Design the upright that holds the 3 mm skirts at each corner of the cart. The side skirt and the end skirt meet there at 90 degrees, and both must come off for service.

Heights are from the floor. The deck's edge channel has its underside at 353 mm. Lower rails, from 92 to 143 mm, come in from both sides and end at your post. Each skirt has two M6 screws here, at 112 and 325 mm, in a line 30 mm from the cart's outer corner. The post stands directly behind the skirts.

It carries no payload, but corners get bumped, and it will be wet. One post should suit all four corners: 240 a year.

An angle gives both skirts a flat seat from a single piece. I laser-cut it from 7.94 mm S235 and fold it once; with no press tool needed, it stays cheap at this volume.

It is 261 mm tall and fills the space from the rails' lower edge to the channel. Each leg is 80 mm wide, and the rails butt against the legs' edges.

The plate is thick enough for M6 threads 7.9 mm deep, so no nuts are needed behind the skirt. Behind a 3 mm skirt the screw line falls 27 mm from the post's corner. The outer bend ends at 18 mm, so each hole lies wholly on the flat. The threads are spotted through the skirts once the frame is welded, which takes up the welding's distortion. Both legs are alike, so the post fits any corner.

CAD program (CadQuery, mm):

```python
"""Corner post."""

import cadquery as cq

T3 = 3.04
T8 = 7.94
BEND_R = 10
HEIGHT = 450
UNDER = HEIGHT - T8
BAND_H = 88.9
BAND_Z = UNDER - BAND_H
BEAM_Z = 92
CORNER_LEG = 80
SCREW_EDGE = 30
SCREW_ZS = (112, 325)

bend = BEND_R + T8
corner = (
    cq.Workplane("XY", origin=(0, 0, BEAM_Z))
    .moveTo(0, CORNER_LEG)
    .lineTo(0, bend)
    .tangentArcPoint((bend, 0), relative=False)
    .lineTo(CORNER_LEG, 0)
    .lineTo(CORNER_LEG, T8)
    .lineTo(bend, T8)
    .tangentArcPoint((T8, bend), relative=False)
    .lineTo(T8, CORNER_LEG)
    .close()
    .extrude(BAND_Z - BEAM_Z)
)

screws = [(SCREW_EDGE - T3, z) for z in SCREW_ZS]
corner = corner.cut(cq.Workplane("XZ").pushPoints(screws).circle(6 / 2).extrude(-T8))
corner = corner.cut(cq.Workplane("YZ").pushPoints(screws).circle(6 / 2).extrude(T8))

result = corner
```
